Inside a monochromator, light enters and leaves through one end wall, in two beams up to 6 mm wide that pass 24 mm either side of a small stepper's shaft, opposite each other. A rotor on that shaft must put any of three glass filters (10 mm across, 2 mm thick), or none, into one beam while the other stays free. The shaft is 4 mm thick and ends 11 mm inside the wall's inner face. The slit tubes reach 7.5 mm in from that face. A Hall sensor's tip, 8.5 mm in and 27 mm off the axis, must find the home position from a 3 x 2 mm magnet. The box leaves a radius of 33 mm. Stray light has to be absorbed. The motor gives only 0.016 N m. A reader has two such boxes, so 2,000 rotors are made a year.

Two opposite beams and three filters lead to eight holes at 45° on the 24 mm radius. Three neighbouring holes carry filters, and each has an open hole opposite for the other beam. The last pair is open on both sides, which is the setting without a filter.

The disc is 62 mm across, 2 mm clear of the box, and 3 mm thick, so a 2 mm filter sits within it in a 10.1 mm hole. About 8 mm of metal remains between holes. A hub, 12 mm across and 8 mm long, points to the wall and takes an M3 set screw on the shaft. It puts the disc 10 to 13 mm from the wall, past the slit tubes and 1.5 mm from the Hall sensor. The magnet's hole lies at 27 mm radius, midway between two of the eight holes.

Disc, hub and bore are turned from 6061 bar so that they run true; the holes are drilled in a jig. Black anodising absorbs stray light.

The model, in OpenSCAD:

```openscad
// Filter wheel. Three order-sorting filters, each opposite an open hole for the other beam.
// z = 0 is the disc's face away from the end wall, 13 mm from it; the hub points down, toward the wall.

$fn = 180;
eps = 0.01;

SMALL_MAGNET = [3, 2];
WHEEL_D = 62;
FILTER_CIRCLE = 24;
FILTER_D = 10;
INDEX_R = 27;
WHEEL_MOTOR = [20, 28, 16, 2, 15, 4, 15, 0, 2.5];

WHEEL_T = 3;
WHEEL_HUB = [12, 8];

module wheel_hole(d) {
    translate([0, 0, -WHEEL_T - eps])
        cylinder(d = d, h = WHEEL_T + 2 * eps);
}

module wheel() {
    difference() {
        union() {
            translate([0, 0, -WHEEL_T])
                cylinder(d = WHEEL_D, h = WHEEL_T);
            translate([0, 0, -WHEEL_T - WHEEL_HUB[1]])
                cylinder(d = WHEEL_HUB[0], h = WHEEL_HUB[1] + WHEEL_T / 2);
        }

        // motor shaft
        translate([0, 0, -12])
            cylinder(d = WHEEL_MOTOR[5], h = 12 + eps);

        // filters and open holes
        for (k = [0 : 7])
            rotate(45 * k)
                translate([FILTER_CIRCLE, 0, 0])
                    wheel_hole(FILTER_D + 0.1);

        // index magnet
        rotate(157.5)
            translate([INDEX_R, 0, 0])
                wheel_hole(SMALL_MAGNET[0] + 0.1);

        // set screw, through one side of the hub
        translate([0, 0, -WHEEL_T - WHEEL_HUB[1] / 2])
            rotate([90, 0, 90])
                cylinder(d = 3, h = WHEEL_HUB[0] / 2 + eps);
    }
}

wheel();
```
